A forklift's fork carriage runs up inside a mast stage. If the mast is lowered while the forks rest on a rack beam, the carriage is pushed up the stage and could leave it. Two stops must catch it.

- Each is carried on the front face of a cross tie 15.9 mm thick and 135 mm high. The tie may be drilled, but its rear face must stay flush.
- The carriage's heel is 25.4 mm wide, centred 111 mm from the mast's middle. It runs from 5 to 26 mm ahead of the tie's face. Above the heel, the carriage's plate goes on upward, 26 mm ahead of that face.
- On each side, a flange of the mast's upright stands on the tie's front face, from 126.6 mm off the mast's middle outward.
- Contact must come 95 mm below the tie's top edge, which is 10 mm past the normal stroke.
- Load: 4 kN upward on each stop.
- The stops must come off, so that the carriage can be lifted out at the top.
- 300 a year.

The stop must be removable and take a blow on its end, so it is a plain block of S355, sawn from flat bar and screwed on.

The bar is 28.6 mm wide, 1.6 mm more than the heel on each side, and clears the upright's flange by 1.3 mm. It is 19.05 mm thick, so the plate above the heel passes 7 mm in front of it. Since the heel starts 5 mm ahead of the tie, they overlap by 14 mm, and 4 kN presses on 25.4 x 14 = 357 mm² with 11 MPa.

The length of 90 mm starts at the contact height and ends 5 mm below the tie's top edge. It leaves room for two M10 threads, 20 and 70 mm above the struck end. The wide spacing keeps the block from being levered off, because the blow lands ahead of the tie's face. In shear, each screw takes only 2 kN.

The threads are in the block, so countersunk screws can come through from behind and leave the tie's rear face flush.

CAD program (CadQuery, mm):

```python
"""Up stop. The carriage's heel meets it if the forks are pushed up the stage, before anything else touches.

The struck end lies on z = 0, and the face against the tie on y = 0.
"""

import cadquery as cq

T19 = 19.05
UP_STOP = (28.575, 90)
UP_STOP_SCREWS = (20, 70)

wide, high = UP_STOP
result = (
    cq.Workplane("XY")
    .box(wide, T19, high, centered=(True, False, False))
    .faces("<Y")
    .workplane(origin=(0, 0, 0))
    .pushPoints([(0, z) for z in UP_STOP_SCREWS])
    .hole(10)
)
```
